If a drive fails, a leg of a motion platform can run in at full speed. Something at the bottom of the cylinder has to catch the ball nut before metal meets metal.

Heights are from the floor of the seat.

- Seat: 35 mm across and 4 mm deep, with a groove at its floor 1 mm deep and 1.6 mm wide. The metal rim round it ends at 4 mm.
- A 20 mm screw turns in the middle and must not be touched.
- The nut's flange comes down flat. Six screw heads stand 6 mm below it, on a 47 mm circle, each 10 mm across.
- In normal running, overrun included, the flange stays above 20 mm.
- Catch 25 J with no more than 12 kN.
- It stays in place upside down, without glue, and meets some grease.
- 300 a year.

The screw heads reach the rim when the flange is at 4 + 6 = 10 mm. A bumper 17 mm long therefore has 7 mm to give. Stopping 25 J in about 5 mm means a mean force of 5 kN, which leaves room for the peak.

That needs a tough, rather hard rubber: polyurethane of 95 Shore A, which also stands grease. The ring is 35 mm outside and 24 mm inside, so it has 510 mm², and 12 kN is 24 N/mm². The bore leaves 2 mm round the screw, and the outside stays 1 mm inside the screw heads. Squeezed, it bulges both ways, so force and bulge are to be tested.

A barb at the foot, 0.8 mm proud and 1.5 mm wide, snaps into the seat's groove. At 300 a year it is turned from tube, barb included, and needs no mould.

CAD program (CadQuery, mm):

```python
"""Rear bumper."""

import cadquery as cq

FIT = 0.04  # play of the bumper in its seat
LEAD_IN = 0.5
REAR_BUMPER = (35, 24, 17)
BARB = 0.8
BARB_W = 1.5


def half_section(*points):
    """Half a turned piece, as (radius, height)."""
    return cq.Workplane("XZ").polyline(points).close()


def bumper_outside(outer, length):
    """From the striking face to the barb's lead-in, as (radius, height)."""
    r, barb = (outer - FIT) / 2, outer / 2 + BARB
    return [(r - LEAD_IN, length), (r, length - LEAD_IN), (r, BARB_W), (barb, BARB_W), (barb, 2 * LEAD_IN), (barb - LEAD_IN, 0)]


def bumper(outer, inner, length):
    section = half_section((inner / 2, length), (inner / 2, 0), *bumper_outside(outer, length)[::-1])
    return section.revolve(360, (0, 0), (0, 1))


result = bumper(*REAR_BUMPER)
```
